- Takes current from the front of the last cell in a string to a collecting ribbon.
- Datum: the cell's edge next to the ribbon, on its front face.
- Cell: 91 mm long, with 16 solder lines on its front; one wire on each.
- Ribbon: its front face is level with the cell's. It begins 3 mm from the edge and is 5 or 6 mm wide.
- On the 6 mm ribbon, wires from an opposite string arrive in line from the other side and need room.
- Front glass lies 0.46 mm in front of the cell face and must not be touched.
- Current 0.45 A; -40 to +85 °C for 25 years.
- 38.4 million a year.

Since cell and ribbon present level faces, a straight wire joins them and no bend is needed. It is solder-coated copper, fed from the spool and cut to 93.8 mm.

The diameter is 0.3 mm: 0.45 A then runs at 6.4 A/mm², and 0.16 mm remains to the glass.

On the cell it is soldered over 88 mm, stopping 3 mm short of the far edge. It reaches 5.8 mm beyond the near edge, which gives 2.8 mm of solder length on the ribbon. That is 0.2 mm short of the middle of the 6 mm ribbon, so wires from opposite strings end 0.4 mm apart and do not ride on each other.

CAD program (CadQuery, mm):

```python
"""Plus wire. y = 0 is the cell's edge, with the ribbon toward +y.
z = 0 is the middle of the cell's thickness, 0.065 mm behind its front face; the front glass lies toward -z."""

import cadquery as cq

CELL_H = 91
CELL_T = 0.13
WIRE_D = 0.3
WIRE_LAP = CELL_H - 3  # soldered length on a cell
WIRE_Z = (CELL_T + WIRE_D) / 2
RIBBON_W = 6
RIBBON_GAP = 3
WIRE_OUT = RIBBON_GAP + RIBBON_W / 2 - 0.2  # from a string's end onto its ribbon

wire = (
    cq.Workplane("XZ", origin=(0, -WIRE_LAP, -WIRE_Z))
    .circle(WIRE_D / 2)
    .extrude(-(WIRE_LAP + WIRE_OUT))
)

result = wire
```
